A position light sits on the flat end of each arm of a cargo drone. Your part covers its circuit board, holds the board down and carries the lens.

Heights count outward from the flat end face. The board is 36 mm across and 1.6 mm thick, and lies from 1.5 to 3.1 mm on two bosses. Two 2.9 mm tapping screws, 26 mm apart about the centre, pass through your part and the board into those bosses. They are 16 mm long and should reach about 7 mm below the face. The lens is a 14 mm dome with a flange 17 mm across and 1 mm thick, and is put in from behind, on the centre.

The light sits between two plates 44 mm apart. Expect ash, drizzle and vibration, but no load beyond the screws' own pull. Yearly need: 160.

The screws must press on the board and not on the cover's rim. So two 7 mm bosses inside the cup end at 3.1 mm, exactly on the board, while the rim stops 0.8 mm short of the end face. A gap of 0.2 mm would be too small: the board may be 0.16 mm thin and the printed heights of cover and end face 0.2 mm out each, 0.56 mm in all, and then the rim would take the screws' pull and the board could rattle. With 0.8 mm, 0.24 mm is left at worst, and the rim still reaches past the back of the board at 1.5 mm.

The cup doesn't keep drizzle and wet ash out, since it is open all round under the rim. So the board's designer is asked for a coat of lacquer, about 0.05 mm thick, on both sides after soldering, with only the light's own window left clear. Under the bosses the coat lifts the cover by 0.1 mm, which only widens the gap under the rim.

The cup is 42 mm across, which leaves 1 mm to the plates on either side. Its 2 mm wall leaves 38 mm inside for the 36 mm board. The front is also 2 mm thick, with a 14.2 mm hole for the dome; the lens's flange rests behind it and is glued. The bosses begin 9.5 mm from the centre and so clear the flange, which ends at 8.5 mm.

A front 9 mm above the end face puts the tip of a 16 mm screw 7 mm below the face. The front edge is bevelled by 2 mm. Powder-printed nylon makes cup and bosses in one piece without a mould.

The part in CadQuery (millimetres):

```python
"""Light bezel."""

import cadquery as cq

BEZEL_D = 42
BEZEL_H = 9
LENS_D = 14
LIGHT_SCREW = 13
LIGHT_GAP = 1.5
BOARD_T = 1.6
RIM_GAP = 0.8  # more than board and printed heights can be out, so the screws press on the board alone

LIGHT_SCREWS = [(-LIGHT_SCREW, 0), (LIGHT_SCREW, 0)]


def make_light_bezel():
    r, floor = BEZEL_D / 2, BEZEL_H - 2
    bezel = (
        cq.Workplane("XZ")
        .polyline([(r - 2, RIM_GAP), (r, RIM_GAP), (r, floor), (r - 2, BEZEL_H), (LENS_D / 2 + 0.1, BEZEL_H), (LENS_D / 2 + 0.1, floor), (r - 2, floor)])
        .close()
        .revolve(360, (0, 0, 0), (0, 1, 0))
    )
    posts = (
        cq.Workplane("XY", origin=(0, 0, LIGHT_GAP + BOARD_T))
        .pushPoints(LIGHT_SCREWS)
        .circle(7 / 2)
        .extrude(BEZEL_H - LIGHT_GAP - BOARD_T)
    )
    bores = cq.Workplane("XY").pushPoints(LIGHT_SCREWS).circle(3.2 / 2).extrude(BEZEL_H)
    return bezel.union(posts).cut(bores)


result = make_light_bezel()
```
